While a combat robot is carried about the pits, a chain across its front keeps the 19 kg throwing arm from swinging open; design the bracket that holds the chain's left end, one a year. It sits on the robot's upright side skin and is held by one M6 screw into the frame behind. From that screw, the M6 eye bolt that tensions the chain runs fore and aft, 34 mm out from the skin and 13.5 mm higher, and its nut bears on a face 22 mm further forward; the bracket stays on during fights, and never carries the weapon's force.

The screw goes into the side and the eye bolt runs lengthwise, so the bracket needs two faces at right angles. One fold in a laser-cut blank gives both, with no weld.

The worst pull is taken as the arm's whole weight on this one end, about 190 N. It acts 30 mm out from the foot's outer face. On an 18 x 4 mm section, 190 N × 30 mm / 48 mm³ = 119 MPa, half the yield of plain S235, so a better steel would gain nothing.

The foot lies flat on the skin and runs back from the fold past the screw, which leaves the eye bolt's nut free behind the upstand. The upstand rises towards its outer end to reach the bolt's axis, and ends 9 mm beyond it. Both holes are 6.6 mm, for M6. The fold has a 4 mm inside radius, equal to the thickness, which mild steel takes without cracking.

CAD program (FreeCAD, mm):

```python
"""Left anchor, drawn in its place on the robot.

X runs to the tail, Y to the robot's right from its centre plane, Z up from the floor. The screw's axis lies at X = 258, Z = 30.5, and the skin's outer face at Y = -354.
"""

import math
import FreeCAD as App
import Part
from FreeCAD import Vector

X, Y, Z = Vector(1, 0, 0), Vector(0, 1, 0), Vector(0, 0, 1)
CLEAR = {3: 3.4, 4: 4.5, 5: 5.5, 6: 6.6, 8: 9, 10: 11}  # clearance holes, ISO 273 medium
SKIN = 2  # aluminium, to save mass
WALL_Y = 352
ANCHOR_SCREW_X = 258
ANCHOR = Vector(232, 388, 44)  # the tensioner's axis, at the anchor's front face
ANCHOR_T, ANCHOR_W = 4, 18
TUBE = 25
FRAME_Z = 18
TUBE_Z = FRAME_Z + TUBE / 2

side = -1

root, low, high = WALL_Y + SKIN + ANCHOR_T, TUBE_Z - ANCHOR_W / 2, TUBE_Z + ANCHOR_W / 2
back, r = ANCHOR.x + ANCHOR_T, ANCHOR_W / 2
end = ANCHOR_SCREW_X + 14

# The foot and its bend, whose inside radius is the sheet's thickness
inner, outer = ANCHOR_T, 2 * ANCHOR_T
axis = Vector(back + inner, side * (root + inner), low)
to_foot, to_upstand = Vector(0, -side, 0), Vector(-1, 0, 0)
middle = (to_foot + to_upstand) * math.sqrt(0.5)
foot_inner, foot_outer = axis + to_foot * inner, axis + to_foot * outer
bend_inner, bend_outer = axis + to_upstand * inner, axis + to_upstand * outer
end_inner, end_outer = Vector(end, foot_inner.y, low), Vector(end, foot_outer.y, low)
profile = Part.Wire([
    Part.LineSegment(end_inner, foot_inner).toShape(),
    Part.Arc(foot_inner, axis + middle * inner, bend_inner).toShape(),
    Part.LineSegment(bend_inner, bend_outer).toShape(),
    Part.Arc(bend_outer, axis + middle * outer, foot_outer).toShape(),
    Part.LineSegment(foot_outer, end_outer).toShape(),
    Part.LineSegment(end_outer, end_inner).toShape(),
])
foot = Part.Face(profile).extrude(Z * (high - low))

# The upstand, from the end of the bend
start = root + inner
corners = [Vector(back, side * y, z) for y, z in ((start, low), (ANCHOR.y - r, low), (ANCHOR.y + r, ANCHOR.z - r), (ANCHOR.y + r, ANCHOR.z + r), (ANCHOR.y - r, ANCHOR.z + r), (ANCHOR.y - r - 4, high), (start, high))]
upstand = Part.Face(Part.makePolygon(corners + corners[:1])).extrude(X * -ANCHOR_T)

angle = foot.fuse(upstand).removeSplitter()
length = 3 * ANCHOR_T
for point, direction in ((Vector(ANCHOR_SCREW_X, side * root, TUBE_Z), Y), (Vector(back, side * ANCHOR.y, ANCHOR.z), X)):
    angle = angle.cut(Part.makeCylinder(CLEAR[6] / 2, length, point - direction * (length / 2), direction))

result = angle
Part.show(result)
```
